Each chamber of a water electrolyzer is sealed against a flat metal plate by one soft part lying in a groove. The groove is 3.2 mm wide and 0.6 mm deep, and the plate closes it completely.

Course of the groove, from the chamber's centre:
- Round the chamber: inner wall 48.6 × 36.6 mm with corners of 3.8 mm radius, outer wall 55 × 43 mm with corners of 7 mm radius.
- Round four bosses, 7 mm across, at (±15, ±25), with outer walls reaching y = ±31.7.
- At (-15, -25) and (15, 25) a land 7 mm wide joins boss and chamber, and the groove goes round both together. At the other two it also passes between boss and chamber.

What it must do:
- Seal up to 35 bar against no pressure, in deionised water, oxygen or hydrogen, up to 70 °C.
- Fill the groove to 85% at most.
- Stay in the groove when the frame is turned over during assembly.

2,000 are needed a year.

EPDM suits hot water and both gases. Cut from 0.8 mm sheet of 70 Shore A, it is squeezed by 0.2 mm, or 25%, when the plate closes the 0.6 mm groove.

The strip is 1.8 mm wide and follows the groove's middle as one connected piece. Its section is 1.44 mm² in a groove of 1.92 mm², 75% full. Squeezed, it spreads to about 2.4 mm, so it still has 0.4 mm on each side. If pressure shifts it, a wall soon backs it.

A loose strip would drop out when the frame is turned. Ten short pips therefore cross the groove, four beside the chamber, one above it, one below it and four at the bosses. Each is 3.4 mm long in the 3.2 mm groove and wedges there. The pips are only 1.2 mm wide, so their extra rubber can move along the groove, and the whole stays near 80% full.

The strips are too narrow for a steel-rule die, so the part is laser-cut.

The part in CadQuery (millimetres):

```python
"""Plate gasket."""

import cadquery as cq

ACTIVE_W, ACTIVE_H, ACTIVE_R = 46, 34, 2.5  # the layers in the chamber; the groove's inner wall lies LAND_W outside them
LAND_W = 1.3
BOSS_D = 7
GASKET_W = 1.8
RUBBER_T = 0.8
SEAT_W = 3.2
PIP_W, PIP_GRIP = 1.2, 0.1  # pips wedge a gasket in its groove, so that the frame can be turned over
PORT_X, PORT_Y = 15, ACTIVE_H / 2 + LAND_W + SEAT_W + BOSS_D / 2
WATER, OXYGEN, HYDROGEN, DRAIN = (-PORT_X, -PORT_Y), (PORT_X, PORT_Y), (-PORT_X, PORT_Y), (PORT_X, -PORT_Y)
PORTS = [WATER, OXYGEN, HYDROGEN, DRAIN]
BULGE = (SEAT_W - GASKET_W) / 2


def active_block(grow=0):
    return (
        cq.Workplane("XY")
        .rect(ACTIVE_W + 2 * grow, ACTIVE_H + 2 * grow)
        .extrude(RUBBER_T)
        .edges("|Z")
        .fillet(ACTIVE_R + grow)
    )


def passages(width):
    """Strips from the window to the frame's two open manifolds, rounded about the manifolds."""
    return (
        cq.Workplane("XY")
        .pushPoints([(x, y / 2) for x, y in (WATER, OXYGEN)])
        .slot2D(PORT_Y + width, width, 90)
        .extrude(RUBBER_T)
    )


def at_root(edge):
    """Whether an upright edge is where a manifold's boss or passage meets the window's surround."""
    c = edge.Center()
    return ACTIVE_H / 2 < abs(c.y) < PORT_Y - SEAT_W and abs(c.x) < PORT_X + (BOSS_D + SEAT_W) / 2


def gasket(plate_side):
    """A gasket, round the window's land and each manifold's boss; on the plate side it goes round the passages too."""
    boss_d = BOSS_D + 2 * BULGE
    lands = active_block(LAND_W + BULGE)
    bosses = PORTS
    if plate_side:
        lands = lands.union(passages(boss_d)).edges("|Z").filter(at_root).fillet(SEAT_W / 2 - BULGE)
        bosses = [HYDROGEN, DRAIN]
    lands = lands.union(cq.Workplane("XY").pushPoints(bosses).circle(boss_d / 2).extrude(RUBBER_T))

    outer_d = boss_d + 2 * GASKET_W
    slots = (
        cq.Workplane("XY")
        .rarray(2 * PORT_X, 1, 2, 1)
        .slot2D(2 * PORT_Y + outer_d, outer_d, 90)
        .extrude(RUBBER_T)
    )
    outline = (
        active_block(LAND_W + BULGE + GASKET_W)
        .union(slots)
        .edges("|Z")
        .filter(lambda e: ACTIVE_H / 2 < abs(e.Center().y) < PORT_Y - SEAT_W)
        .fillet(2 * BULGE)
    )
    return outline.cut(lands)


plate_side = True

side, end = (size + 2 * LAND_W + SEAT_W for size in (ACTIVE_W, ACTIVE_H))
pip_l = SEAT_W + 2 * PIP_GRIP

side_pips = cq.Workplane("XY").rarray(side, ACTIVE_H / 2, 2, 2).slot2D(pip_l, PIP_W).extrude(RUBBER_T)
end_pips = cq.Workplane("XY").rarray(1, end, 1, 2).slot2D(pip_l, PIP_W, 90).extrude(RUBBER_T)
port_pips = (
    cq.Workplane("XY")
    .rarray(2 * PORT_X, 2 * PORT_Y + BOSS_D + SEAT_W, 2, 2)
    .slot2D(pip_l, PIP_W, 90)
    .extrude(RUBBER_T)
)

result = gasket(plate_side).union(side_pips).union(end_pips).union(port_pips)
```
